We need the visible head and first body segment of a crawling toy caterpillar, 200,000 a year. It is lowered over a finished chassis and motor. Datum in mm: x back from the nose, y right, z above the table.

- Chassis: a 1.8 peg, 2.8 long, stands on z 17 at x 6.4; 1.7 screws come up at x 14, y ±9.7 from seats at z 6.6.
- Winding arbor: 1.8, leaves to the left at x 18, z 13.5.
- Motor: its top at z 21.1 must be kept down. Its lid, on the left at y −7.6, must be backed when the knob is pulled with 90 N. Wheels reach y ±11.6 at x 29.
- Two feelers: 3 mm stems enter downwards at x 8.8, y ±7.3, z 23.3 and run 3.8 deep. The last 1.6 has a flat 1 mm off the axis, facing away from the lean, which is outward and 31° forward. Each is pulled up with 90 N.
- A hinged back arch swings on this part at x 29.3, z 10: ears 1.1 thick, inner faces y ±13.8, bores 2.7.

The shell must drop over an arbor that already carries its knob, so the arbor's opening is a slot 2.3 mm wide that runs out at the rim.

Glossy ABS, injection moulded, suits a curved skin that is all on show. The wall is 1.1 mm and the flanks have 1.5° of draft. Two side slides form the arch's pins: 2.5 mm, on 4.4 mm collars that keep the ears off the skin. Their ends are heat-staked into 3.6 mm heads once the arch is on, so it can't be pulled off.

Inside, one boss takes the peg and two take the screws; ribs tie the screw bosses to the wall. Two more ribs end at z 21.2, 0.1 mm above the motor, and hold it down. Each feeler passes through a 5.2 mm boss, which gives its inner head a firm seat against the 90 N. The hole's flat sets the way the feeler leans.

CAD program (CadQuery, mm):

```python
"""Front shell. Head and first segment."""

import math
import cadquery as cq

SIDES = (-1, 1)
SLIP = 0.1  # on the diameter of a peg that only locates
LEAD_IN = 0.3
DRAFT = 1
WALL = 1.1
RIM = 4
SKIN_BASE = 1
SKIN_DRAFT = 1.5
CROWN_FLAT = 0.3
HEAD = (12.1, 11.3, 12.5, 14.3, 25.5)
HEAD_PLAN = 2.25  # fullness of an outline: 2 is an ellipse, more is squarer
HEAD_FORM = (2.4, 4.8)  # fullness of the crown and of the flank
MOUTH_Z, SMILE_RISE, SMILE_SPREAD = 11.9, 3.3, 85
LIP_H, LIP_PROUD, CHIN_PROUD = 1.9, 0.45, 0.25
FIRST_SEGMENT = [(16, 10.6, 22), (20.7, 12.4, 24.2), (25.4, 13.3, 25.1), (30.1, 13.4, 25), (34.8, 12.8, 24.2)]
FRONT_SHELL_END = 33.5
BARREL_FORM = (2.3, 4.4)
FOOT_ROOT, FOOT_TIP, FOOT_Z = 3.8, 1.9, 1.5
FRONT_FEET = (13.2, 29)
SLOT_W = 2.3
BEAD_W, BEAD_Y = 1.3, 13.2  # raised edge behind the arbor's slot
FRONT_PIVOT = (29.3, 10)
ARCH_PIN_D, ARCH_PIN_Y = 2.5, 15.2
ARCH_HEAD_D, ARCH_HEAD_T, ARCH_HEAD_R = 3.6, 0.6, 0.5
COLLAR_D, COLLAR_Y = 4.4, 13.4
PEG_D = 1.8
BOSS_D = 3.8
FRONT_POST = (6.4, 0, 17)
FRONT_SCREWS = [(14, side * 9.7) for side in SIDES]
PILOT_D = 1.4
HOLD_DOWN_X, HOLD_DOWN_W, RIB = (20, 30.5), 6, 0.9
ANTENNA_AT = (8.8, 7.3, 23.3)
ANTENNA_TURN = 121
STEM_D = 3
ANTENNA_PEG_L = 3.8
ANTENNA_BOSS_D = 5.2
ANTENNA_FLAT = 1
ANTENNA_FLAT_L = 1.6
FLOOR_T = 1.1
CUP_DEPTH = 1.5
SCREW_Z = RIM + CUP_DEPTH
CUP_Z = SCREW_Z + FLOOR_T
CRADLE_GAP = 0.1
ARBOR_AT = (18, 13.5)
CASE_TOP = 7.6


def slope(angle):
    return math.tan(math.radians(angle))


def evenly(points, count):
    """Points at even steps along a fine line."""
    run = [0]
    for a, b in zip(points, points[1:]):
        run.append(run[-1] + math.dist(a, b))
    between, i = [], 0
    for k in range(1, count):
        s = run[-1] * k / count
        while run[i + 1] <= s:
            i += 1
        part = (s - run[i]) / (run[i + 1] - run[i])
        between.append(tuple(u + (v - u) * part for u, v in zip(points[i], points[i + 1])))
    return [points[0], *between, points[-1]]


def girth(half, high, form, z):
    """A lobe's half width at height z above its base: drafted below, round above."""
    return (half - slope(SKIN_DRAFT) * z) * max(1 - (z / high) ** form[1], 0) ** (1 / form[0])


def flank(half, high, form, count, start=0):
    """A lobe's side up to its crown, as (half width, height)."""
    heights = [high - (high - start) * (1 - k / 300) ** 3 for k in range(301)]
    return evenly([(girth(half, high, form, z), z) for z in heights], count)


def barrel(rows, base, inset=0):
    """A segment's lobe, lofted along x through hoops."""
    hoops = []
    for (x, half, top), before, after in zip(rows, (rows[0], *rows), (*rows[1:], rows[-1])):
        drop = inset * math.hypot(1, (after[2] - before[2]) / (after[0] - before[0]))  # keeps the wall even where the back slopes
        side = flank(half - inset, top - drop - base, BARREL_FORM, 12)
        line = [cq.Vector(x, -y, base + z) for y, z in side] + [cq.Vector(x, y, base + z) for y, z in side[-2::-1]]
        hoop = cq.Edge.makeSpline(line, parameters=list(range(len(line))))
        hoops.append(cq.Wire.assembleEdges([hoop, cq.Edge.makeLine(line[-1], line[0])]))
    return cq.Solid.makeLoft(hoops)


def oval_points(fore, aft, half, plan):
    """A dome's outline in plan, about its middle."""
    full = lambda v: math.copysign(abs(v) ** (2 / plan), v)
    ways = [(math.cos(math.radians(k / 2)), math.sin(math.radians(k / 2))) for k in range(721)]
    return evenly([((aft if c > 0 else fore) * full(c), half * full(s)) for c, s in ways], 28)[:-1]


def ring(points):
    spline = cq.Edge.makeSpline([cq.Vector(*p) for p in points], periodic=True, parameters=list(range(len(points) + 1)))
    return cq.Wire.assembleEdges([spline])


def up_to_crown(half, high, form, count, start=0):
    """A dome's flank, which ends on a small flat."""
    return [*flank(half, high, form, count, start)[:-1], (CROWN_FLAT, high)]


def head(inset):
    """Three lofts, one on the other: the chin, which stands proud in front, the lip, and above the smile the face."""
    x, fore, aft, half, top = HEAD[0], *(v - inset for v in HEAD[1:])
    high, bands = top - SKIN_BASE, ([], [], [])
    for u, y in oval_points(fore, aft, half, HEAD_PLAN):
        way = abs(math.degrees(math.atan2(y, -u)))
        mouth = MOUTH_Z - inset / 2 - SKIN_BASE + SMILE_RISE * math.sin(math.radians(min(way, 90))) ** 2
        fade = half / fore * math.cos(min(way / SMILE_SPREAD, 1) ** 2 * math.pi / 2) ** 2
        chin = [(girth(half, high, HEAD_FORM, z := (mouth - LIP_H) * k / 3) + fade * (LIP_PROUD + CHIN_PROUD * (1 - (k / 3) ** 3)), z) for k in range(4)]
        lip = [(girth(half, high, HEAD_FORM, z := mouth - LIP_H * (1 - k / 3)) + fade * LIP_PROUD * (1 - (k / 3) ** 3), z) for k in range(4)]
        for band, side in zip(bands, (chin, lip, up_to_crown(half, high, HEAD_FORM, 12, mouth))):
            band.append([(x + u * r / half, y * r / half, SKIN_BASE + z) for r, z in side])
    lofts = [[ring(list(points)) for points in zip(*band)] for band in bands]
    faces = [cq.Face.makeFromWires(lofts[0][0]), cq.Face.makeFromWires(lofts[-1][-1])]
    for rings in lofts:
        faces += [face for face in cq.Solid.makeLoft(rings).Faces() if len(face.Edges()) > 1]  # the side, without the end caps
    return cq.Solid.makeSolid(cq.Shell.makeShell(faces))


def front_skin(inset=0):
    """Head and first segment, outside or by so much further in."""
    return cq.Workplane(obj=head(inset).fuse(barrel(FIRST_SEGMENT, SKIN_BASE - 0.3, inset)))


def rim_line(start, end, feet):
    """A shell's lower edge in side view, with its feet."""
    points = [(start, RIM)]
    for x in feet:
        points += [(x - FOOT_ROOT / 2, RIM), (x - FOOT_TIP / 2, FOOT_Z), (x + FOOT_TIP / 2, FOOT_Z), (x + FOOT_ROOT / 2, RIM)]
    return points + [(end, RIM)]


def shell_outline(start, end, feet):
    """Side view to which a shell is trimmed; its open end has draft."""
    points = rim_line(start, end, feet) + [(end - 30 * slope(DRAFT), RIM + 30), (start + 30 * slope(DRAFT), RIM + 30)]
    outline = cq.Sketch().polygon([*points, points[0]]).vertices("<Y").fillet(0.9).reset()
    return cq.Workplane("XZ").placeSketch(outline).extrude(20, both=True)


def shell_bosses(post, screws):
    """Bosses under a shell's roof, cored to the wall: one takes the peg of the chassis' post, two take screws."""
    post_boss = (
        cq.Workplane(origin=post)
        .circle(BOSS_D / 2)
        .extrude(10, taper=-0.6)
        .faces("<Z")
        .workplane()
        .hole(PEG_D + SLIP)
    )
    screw_bosses = cq.Workplane(origin=(0, 0, CUP_Z)).pushPoints(screws).circle(BOSS_D / 2).extrude(20, taper=-0.6)
    pilots = cq.Workplane(origin=(0, 0, CUP_Z)).pushPoints(screws).circle(PILOT_D / 2).extrude(20, taper=0.55)
    return post_boss.union(screw_bosses.cut(pilots))


def drafted_rib(x, y, z, width, length, height):
    """A rib that widens towards the roof."""
    growth = 2 * height * slope(0.6)
    return (
        cq.Workplane(origin=(x, y, z))
        .rect(width, length)
        .workplane(offset=height)
        .rect(width + growth, length + growth)
        .loft(ruled=True)
    )


def arch_pins(x, z):
    """The two pins that an arch's ears turn on, each on a collar. Once the ears are on, their points are heat-staked into heads, against a depth stop that leaves the ears free."""
    pins = cq.Workplane("XZ", origin=(x, 0, z)).circle(ARCH_PIN_D / 2).extrude(ARCH_PIN_Y, both=True)
    collars = cq.Workplane("XZ", origin=(x, 0, z)).circle(COLLAR_D / 2).extrude(COLLAR_Y, both=True)
    staked_head = (
        cq.Workplane("XZ", origin=(x, -ARCH_PIN_Y, z))
        .circle(ARCH_HEAD_D / 2)
        .extrude(ARCH_HEAD_T)
        .faces("<Y")
        .edges()
        .fillet(ARCH_HEAD_R)
    )
    return pins.union(staked_head).union(staked_head.mirror("XZ")).union(collars)


def arbor_slot():
    """Open at the rim, so that the shell drops over the arbor."""
    flare = (ARBOR_AT[1] + 2) * slope(DRAFT)
    x, z, r = *ARBOR_AT, SLOT_W / 2
    return (
        cq.Workplane("XZ", origin=(0, -9, 0))
        .moveTo(x + r, z)
        .threePointArc((x, z + r), (x - r, z))
        .lineTo(x - r - flare, -2)
        .lineTo(x + r + flare, -2)
        .close()
        .extrude(8)
    )


def antenna_places():
    return [cq.Location((ANTENNA_AT[0], side * ANTENNA_AT[1], ANTENNA_AT[2]), (0, 0, side * ANTENNA_TURN)) for side in SIDES]


def antenna_seat():
    """The hole for an antenna, about its knee: flared for the stem, and with a flat that sets the way it leans."""
    r, ledge = (STEM_D + SLIP) / 2, ANTENNA_FLAT_L - ANTENNA_PEG_L
    peg = cq.Workplane(origin=(0, 0, -ANTENNA_PEG_L - 0.1)).placeSketch(peg_section(SLIP)).extrude(ANTENNA_PEG_L)
    stem = (
        cq.Workplane("XZ")
        .polyline([(0, ledge), (r, ledge), (r, -0.6), (r + LEAD_IN, 3), (0, 3)])
        .close()
        .revolve()
    )
    return peg.union(stem)


def peg_section(play=0):
    """The flatted end of an antenna; the flat faces away from the lean."""
    diameter, flat = STEM_D + play, ANTENNA_FLAT + play / 2
    return (
        cq.Sketch()
        .circle(diameter / 2)
        .push([(-flat - diameter / 2, 0)])
        .rect(diameter, diameter, mode="s")
        .reset()
    )


fittings = shell_bosses(FRONT_POST, FRONT_SCREWS)  # the left screw's boss also backs the motor's lid
for x, y in FRONT_SCREWS:  # ribs that tie the screws' bosses to the wall
    fittings = fittings.union(drafted_rib(x, y + math.copysign(BOSS_D - 0.5, y), CUP_Z + 0.5, RIB, BOSS_D, 14))
fittings = fittings.union(
    cq.Workplane(origin=(0, 0, ANTENNA_AT[2] - ANTENNA_PEG_L))
    .pushPoints([(ANTENNA_AT[0], side * ANTENNA_AT[1]) for side in SIDES])
    .circle(ANTENNA_BOSS_D / 2)
    .extrude(8, taper=-DRAFT)
)
for x in HOLD_DOWN_X:  # ribs that hold the motor down
    fittings = fittings.union(drafted_rib(x, 0, ARBOR_AT[1] + CASE_TOP + CRADLE_GAP, RIB, HOLD_DOWN_W, 6))

bead_foot = (BEAD_W + 1.2) / 2
bead_top = bead_foot - 12 * slope(DRAFT)
bead = (
    cq.Workplane("XZ", origin=(ARBOR_AT[0] + SLOT_W / 2 + BEAD_W / 2 - 0.3, 2.5 - BEAD_Y, ARBOR_AT[1] + 0.6))
    .polyline([(-bead_foot, -12), (bead_foot, -12), (bead_top, 0), (-bead_top, 0)])
    .close()
    .extrude(2.5)
)

shell = (
    front_skin()
    .union(bead)
    .union(arch_pins(*FRONT_PIVOT))
    .intersect(shell_outline(-5, FRONT_SHELL_END, FRONT_FEET))
    .cut(front_skin(WALL).cut(fittings))
    .cut(arbor_slot())
)
for place in antenna_places():
    shell = shell.cut(cq.Workplane(obj=antenna_seat().val().moved(place)))

result = shell
```
